This is the body of a robot arm's wrist joint, 100 a year, holding a worm and wheel in mesh under about 100 N, between two output discs whose inner faces are 46.1 mm apart. From the joint's axis and middle plane: the wheel is 51.5 mm across and 8 mm wide; the worm's axis is 31 mm behind, with an 11 × 5 mm bearing at 15 to 20 mm up that must slide as things warm; the motor flange meets the body 50 mm below, with a 29 mm spigot 3 mm high, a 26 mm cartridge reaching up to 19.5 mm below the axis and four M3 screws on a 36 mm square. Each side takes a bearing ring 75 mm across, its rim 5 mm thick, with four M3 screws on a 66 mm circle, 55° and 135° to either side of the line from the joint's axis to the worm's. One side also takes a cable guard, a tray 56.7 mm across with a 35.7 mm wide tongue forward, whose 1 mm floor lies 6.5 mm from the middle plane. On it lies a 20 mm wide sensor board reaching 35.4 mm forward, and two M2 screws, 13 mm apart and 32.55 mm forward, hold both. The board's lead and 9 mm plug leave through the foot, into a 9.5 mm hole in the flange, 10 mm behind the joint's axis and 10 mm from the middle plane on the board's side.

A block of acetal, 44 mm thick, lets the worm's upper bearing slide in a plain 11.03 mm bore without a sleeve. It is milled from both sides and bored from the foot, so three set-ups reach everything.

A 54 mm chamber runs right through, 1.25 mm clear of the wheel. Each side has a 75 mm recess 5 mm deep for its ring, which leaves 2.5 mm of wall at the round front of 40 mm radius.

The worm's bore steps down from the foot: 29 mm for the spigot, 27 for the cartridge, 20 for the thread, then the bearing's seat. All steps share one axis, which keeps the worm true to its flange.

The flange carries the joint, so its screws run in brass inserts, set in 4 mm holes 8 mm deep. The rings sit in their recesses, which take the radial load, so their screws run in tapped acetal. On the sensor's side the chamber widens to 57 mm, which leaves a ledge for the cable guard. A 36 mm wide pocket takes the guard's tongue and the sensor board, and a 9.5 mm hole passes its plug.

The part in build123d (millimetres):

```python
"""Housing 20."""

import math
from dataclasses import dataclass, replace
from build123d import *

LEAD_IN = 0.5
END_PLAY = 0.05  # on each face of a slide ring that locates its hub
END_FLOAT = 0.75  # off each face of the far ring where a fork ties both hubs: that ring takes radial load only, and its hub floats
OUTER_PRESS = 0.01
ACETAL_SLIP = 0.03  # round an outer ring that floats in acetal
PITCH = {2: 0.4, 3: 0.5, 4: 0.7, 5: 0.8, 6: 1}
INSERT_LENGTH = {3: 6, 4: 8, 5: 10, 6: 12}  # knurled brass, set with heat, wherever a screw in plastic carries the arm or a motor


@dataclass(frozen=True)
class Motor:
    """Hybrid stepper with a NEMA flange."""
    frame: int
    side: float
    length: float
    pitch: float  # of the four screws
    screw: int
    deep: float  # of the screw holes
    pilot: float
    boss: float
    shaft: float
    out: float  # shaft length
    front: float  # end caps
    rear: float
    corner: float
    notch: float  # room for screw heads behind through holes
    torque: float  # holding
    running: float  # what is left at the joint's top speed on 36 V
    amps: float
    grams: tuple  # caps, stator, shaft


@dataclass(frozen=True)
class Bearing:
    name: str
    bore: float
    outside: float
    width: float
    race: float  # outside of the inner ring


@dataclass(frozen=True)
class Coupling:
    """Jaw coupling: two hubs, each with a set screw on a flat, and a spider that gives sideways and passes no thrust."""
    bore: float
    outside: float
    hub: float
    gap: float  # between the hubs
    screw: tuple  # diameter, length
    torque: float
    grams: tuple  # hub, spider


NEMA_14 = Motor(14, 35, 34, 26, 3, 4, 22, 2, 5, 22, 7, 8, 4, 0, 0.18, 0.11, 0.8, (32.2, 134, 3.8))
B608 = Bearing("608", 8, 22, 7, 12.5)
B685 = Bearing("685", 5, 11, 5, 6.9)
JAW_14 = Coupling(5, 14, 7, 8, (3, 4), 2, (3.2, 0.5))
RING_THICK, RING_PROUD = 6, 1  # slide ring; only its inner land stands proud and runs
HUB_RECESS = 1
PRESSURE_ANGLE = 20
WORM_BACKLASH = 0.1
CARTRIDGE_LIP = 2
CARTRIDGE_PLAY = 1
ABOVE_COUPLING = 2.5
BEARING_ABOVE_MOTOR = 3
SHIM_THICK = 0.1
MAGNET_THICK, POLE_PITCH, SENSOR_GAP = 2, 8, 0.5
GUARD_FLOOR = 1
FAR_HUB_GAP = 0.3
FLANGE_SPIGOT = 3
HOUSING_CORNER, HOUSING_EDGE = 3, 0.8
SENSOR_POCKET, SENSOR_POCKET_CORNER = 36, 10


@dataclass(frozen=True)
class Gear:
    size: int
    radius: float  # housing: round end, half its thickness, square end, foot and the foot's front
    half: float
    rear: float
    foot: float
    toe: float
    disc: float  # output disc
    disc_thick: float
    link_circle: float
    link_screw: int
    module: float
    teeth: int
    centres: float
    face: float
    wheel_outside: float
    chamber: float
    guard: float  # the far side of the chamber, where the cables lie
    ring: float  # slide ring: outside, bore, screws
    journal: float
    ring_circle: float
    ring_screw: int
    ring_angles: tuple
    hub: float  # hub: flange, its thickness, bore, pilot
    hub_thick: float
    bore: float
    pilot: float
    wheel_boss: float
    wheel_bore: float
    wheel_circle: float
    screw: int  # wheel screws and keepers
    wheel_screw_grip: float  # thread in the hub
    keeper_length: int
    dowel: tuple  # diameter, length
    dowel_circle: float
    magnet: float  # outside of the ring magnet, which passes the worm's tips like the roots of the teeth
    thread: float  # half the worm's threaded length
    worm_room: float
    neck: float
    upper_at: float
    upper: Bearing
    lower: Bearing
    motor: Motor
    coupling: Coupling
    cartridge: float
    key_angle: float  # of the hole for the coupling's key
    flange_thick: float
    spigot: float
    flange_pitch: float
    flange_screw: int
    way: tuple  # cable hole in the foot, which the plugs pass: x, y, diameter
    coil: float = 0  # radius of the bus's coil in the far hub
    channel: float = 0  # x at which the bus runs up the link
    through: bool = False  # both hubs are driven

    helix = property(lambda s: round(math.degrees(math.atan(s.module / (2 * s.centres - s.module * s.teeth))), 1))
    wheel_d = property(lambda s: s.module * s.teeth / math.cos(math.radians(s.helix)))
    wheel_tip = property(lambda s: s.wheel_d + 2 * s.module)  # in the throat
    worm_d = property(lambda s: 2 * s.centres - s.wheel_d)
    worm_tip = property(lambda s: s.worm_d + 2 * s.module)
    worm_root = property(lambda s: s.worm_d - 2.5 * s.module)
    lead = property(lambda s: round(math.pi * s.wheel_d / s.teeth, 3))
    groove = property(lambda s: s.lead / 2 + WORM_BACKLASH - 2.5 * s.module * math.tan(math.radians(PRESSURE_ANGLE)))  # width at the worm's root
    poles = property(lambda s: 2 * round(math.pi * s.magnet / POLE_PITCH / 2))
    sensor = property(lambda s: (s.magnet + s.wheel_boss) / 4)  # radius at which the encoder chip sits
    ring_at = property(lambda s: s.half + RING_PROUD - RING_THICK)  # distances from the middle plane
    hub_at = property(lambda s: s.ring_at - END_PLAY - s.hub_thick)
    disc_at = property(lambda s: s.half + RING_PROUD + END_PLAY)
    link_at = property(lambda s: s.disc_at + s.disc_thick)
    far_float = property(lambda s: 0 if s.through else END_FLOAT)
    wheel_end = property(lambda s: s.hub_at + HUB_RECESS)
    magnet_at = property(lambda s: s.face / 2 + MAGNET_THICK)
    wheel_back = property(lambda s: s.wheel_end - FAR_HUB_GAP if s.through else s.magnet_at)
    wheel_seat = property(lambda s: s.wheel_end + s.wheel_screw_grip - WHEEL_SCREW_LENGTH)
    ledge = property(lambda s: s.magnet_at + SENSOR_GAP)
    floor = property(lambda s: s.ledge + GUARD_FLOOR)
    cable_at = property(lambda s: s.floor + CABLE_RISE)
    bus_at = property(lambda s: s.floor + BUS_WIDE / 2)  # the bus stands on its edge, on the guard and on the far disc
    bus_out = property(lambda s: s.link_at + BUS_WIDE / 2)
    motor_at = property(lambda s: -s.foot - s.flange_thick)  # along the worm
    shaft_end = property(lambda s: s.motor_at + s.motor.out)
    worm_end = property(lambda s: s.shaft_end + s.coupling.gap if s.coupling else s.motor_at + BEARING_ABOVE_MOTOR)
    lower_at = property(lambda s: s.worm_end + (s.coupling.hub + ABOVE_COUPLING if s.coupling else 0))
    collar_at = property(lambda s: s.lower_at + s.lower.width)
    upper_shoulder = property(lambda s: s.upper_at - (0 if s.coupling else SHIM_THICK))
    flange_top = property(lambda s: s.foot + s.collar_at + CARTRIDGE_LIP if s.coupling else FLANGE_SPIGOT)  # above the foot
    flange_holes = property(lambda s: square(s.flange_pitch))
    flange_screw_length = property(lambda s: 20 if s.coupling else 16)
    motor_screw_length = property(lambda s: 10 if s.flange_thick > 10 else 6)
    motor_screw_seat = property(lambda s: s.motor_screw_length - s.motor.deep + 1 - s.flange_thick)

    def gain(s, friction):
        """Of torque, after the losses of the mesh and the slide rings."""
        lead = math.radians(s.helix)
        return s.teeth * math.tan(lead) / math.tan(lead + math.atan(friction / math.cos(math.radians(PRESSURE_ANGLE)))) / (1 + friction * s.journal / s.wheel_d)

    def throat(s, z):
        """How far the wheel's teeth stand out at z from its middle plane: the arc of a hob as large as the worm's tips."""
        return s.worm_tip / 2 - math.sqrt(s.worm_tip**2 / 4 - z * z)


SIZE_20 = Gear(20, radius=40, half=22, rear=53, foot=50, toe=3, disc=76, disc_thick=5, link_circle=31, link_screw=3,
               module=1.25, teeth=38, centres=31, face=8, wheel_outside=51.5, chamber=54, guard=57,
               ring=75, journal=40, ring_circle=66, ring_screw=3, ring_angles=(55, 135, 225, 305),
               hub=51, hub_thick=4, bore=8, pilot=20, wheel_boss=39, wheel_bore=8, wheel_circle=31, screw=3, wheel_screw_grip=7,
               keeper_length=12, dowel=(3, 40), dowel_circle=14, magnet=46, thread=10, worm_room=20, neck=11, upper_at=15, upper=B685, lower=B608,
               motor=NEMA_14, coupling=JAW_14, cartridge=26, key_angle=270, flange_thick=18, spigot=29, flange_pitch=36, flange_screw=3, way=(10, 10, 9.5), through=True)
RING_SCREW_LENGTH, WHEEL_SCREW_LENGTH = {3: 12, 4: 16}, 20
FOOT_SCREW = 6
ENCODER_OUT = 14.1
ENCODER_THICK = 1
ENCODER_HOLES, ENCODER_SCREW, ENCODER_SCREW_LENGTH = [(-6.5, 11.3), (6.5, 11.3)], 2, 6
CORE = 1.4
BUS_WIDE = 4 * CORE


@dataclass(frozen=True)
class Connector:
    """A keyed header with its plug."""
    header: str
    plug: str
    long: float
    wide: float
    high: float
    mated: float
    floor: float
    wall: float
    latch: float
    at: tuple  # on its board: x, y, turn


ENCODER = Connector("JST connector header BM07B-SRSS-TB", "JST connector plug SHR-07V-S", 9, 2.9, 4.25, 6.3, 1.3, 0.4, 0, (23.5, 2.7, 90))
SENSOR = replace(ENCODER, header="JST connector header SM07B-SRSS-TB", at=(4.2, 2.9, 90))  # it lies on its side; x is its back
CABLE_RISE = ENCODER_THICK + SENSOR.wide / 2  # above a guard's floor


def square(pitch):
    return [(x * pitch / 2, y * pitch / 2) for x, y in ((1, 1), (-1, 1), (-1, -1), (1, -1))]


def circle(d, angles):
    return [(d / 2 * math.cos(math.radians(a)), d / 2 * math.sin(math.radians(a))) for a in angles]


def outline(corners, plane=Plane.XY):
    """A face through corners (x, y, radius); a radius shrinks where its sides are too short for it."""
    points, edges, ends = [Vector(c[0], c[1]) for c in corners], [], []
    for k, (p, corner) in enumerate(zip(points, corners)):
        back, on = points[k - 1] - p, points[(k + 1) % len(points)] - p
        half = math.radians(back.get_angle(on)) / 2
        run = min(corner[2] / math.tan(half), 0.49 * back.length, 0.49 * on.length) if len(corner) > 2 else 0
        ends.append((p + back.normalized() * run, p + on.normalized() * run))
        if run:
            crown = p + (back.normalized() + on.normalized()).normalized() * (run / math.cos(half) - run * math.tan(half))
            edges.append(Edge.make_three_point_arc(ends[-1][0], crown, ends[-1][1]))
    edges += [Edge.make_line(ends[k - 1][1], ends[k][0]) for k in range(len(ends))]
    face = Face(Wire(edges))
    return plane * (face if face.normal_at().Z > 0 else -face)


def tangent(radius, point, side):
    """Where a line from the point touches the circle about the origin."""
    turn = math.atan2(point[1], point[0]) + side * math.acos(radius / math.hypot(*point))
    return radius * math.cos(turn), radius * math.sin(turn)


def rod(d, start, way, length):
    return Solid.make_cylinder(d / 2, length, Plane(start, z_dir=way))


def thread_depths(d, engaged):
    """How deep a blind hole is tapped and drilled for so much of a screw."""
    tapped = math.ceil(2 * (engaged + 1.5 * PITCH[d])) / 2
    return tapped, math.ceil(2 * (tapped + 2 * PITCH[d])) / 2


def tapped(d, start, way, engaged):
    deep, drilled = thread_depths(d, engaged)
    return rod(d, start, way, deep) + rod(d - PITCH[d], start, way, drilled)


def stepped_bore(steps, start, way):
    """A bore in steps (diameter, depth, lead-in), each narrower than the one before."""
    corners, top = [(0, 0)], 0
    for d, depth, lead_in in steps:
        corners += [(d / 2 + lead_in, top), (d / 2, top + lead_in)] if lead_in else [(d / 2, top)]
        corners.append((d / 2, depth))
        top = depth
    return Plane(start, z_dir=way) * Solid.revolve(outline([*corners, (0, top)], Plane.XZ), 360, Axis.Z)


def insert_hole(d):
    """Its diameter and depth."""
    return d + 1, INSERT_LENGTH[d] + 2


def insert_seat(d, start, way):
    return rod(insert_hole(d)[0], start, way, insert_hole(d)[1])


def cut(*tools):
    add(list(tools), mode=Mode.SUBTRACT)


UP = (0, 0, 1)
TO_FAR = (0, 1, 0)
TO_NEAR = (0, -1, 0)


def worm_bore(s):
    """Pilot for the motor flange, room for cartridge and worm, seat of the upper bearing, and the relief beyond it."""
    b, mouth = s.upper, s.foot + s.upper_at - 1
    pilot, room, end = (s.spigot, FLANGE_SPIGOT + 0.5, LEAD_IN), (s.worm_room, mouth, 0), mouth + 1 + b.width
    if not s.coupling:
        return [pilot, room, (b.outside - OUTER_PRESS, end, LEAD_IN), (b.outside - 4, end + 2, 0)]
    cartridge = [(s.cartridge + CARTRIDGE_PLAY, s.flange_top + CARTRIDGE_PLAY, 0)] if s.cartridge > s.worm_room else []
    return [pilot, *cartridge, room, (b.outside + ACETAL_SLIP, end + 1, LEAD_IN), (b.outside - 0.5, end + 2.5, 0)]


def sensor_pocket(s, play=0):
    x, z = play - s.sensor - ENCODER_OUT - 0.6, SENSOR_POCKET / 2 - play
    return [(x, -z, SENSOR_POCKET_CORNER - play), (0, -z), (0, z), (x, z, SENSOR_POCKET_CORNER - play)]


def sensor_holes(s):
    return [(-s.sensor - out, across) for across, out in ENCODER_HOLES]


def housing_outline(s):
    with BuildSketch() as shape:
        Circle(s.radius)
        add(outline([(0, s.radius), (0, 0), tangent(s.radius, (s.toe, -s.foot), -1), (s.toe, -s.foot), (s.rear, -s.foot), (s.rear, s.radius, HOUSING_CORNER)]))
        with Locations((0, -s.foot)):
            Rectangle(2 * s.radius, s.radius, align=(Align.CENTER, Align.MAX), mode=Mode.SUBTRACT)
    return shape.face()


def ring_engaged(s):
    return RING_SCREW_LENGTH[s.ring_screw] - RING_THICK + RING_PROUD


SENSOR_ENGAGED = ENCODER_SCREW_LENGTH - ENCODER_THICK - GUARD_FLOOR
s = SIZE_20
foot_holes = ()

with BuildPart() as part:
    extrude(Plane.XZ * housing_outline(s), s.half, both=True)
    chamfer([e for f in part.faces().filter_by(Axis.Y) for e in f.edges()], HOUSING_EDGE)
    cut(rod(s.chamber, (0, -s.half, 0), TO_FAR, 2 * s.half), rod(s.guard, (0, s.ledge, 0), TO_FAR, s.half))
    for side in (1, -1):
        cut(stepped_bore([(s.ring, s.half - s.ring_at, LEAD_IN)], (0, side * s.half, 0), (0, -side, 0)))
        cut(*(tapped(s.ring_screw, (x, side * s.ring_at, z), (0, -side, 0), ring_engaged(s)) for x, z in circle(s.ring_circle, s.ring_angles)))
    extrude(outline(sensor_pocket(s), Plane.XZ.offset(-s.ledge)), s.ring_at - s.ledge, dir=TO_FAR, mode=Mode.SUBTRACT)
    cut(*(tapped(ENCODER_SCREW, (x, s.ledge, z), TO_NEAR, SENSOR_ENGAGED) for x, z in sensor_holes(s)))
    cut(stepped_bore(worm_bore(s), (s.centres, 0, -s.foot), UP))
    cut(*(insert_seat(s.flange_screw, (s.centres + x, y, -s.foot), UP) for x, y in s.flange_holes))
    cut(rod(s.way[2], (*s.way[:2], -s.foot), UP, s.foot))
    for x, y in foot_holes:
        cut(insert_seat(FOOT_SCREW, (x, y, -s.foot), UP))

result = part.part
```
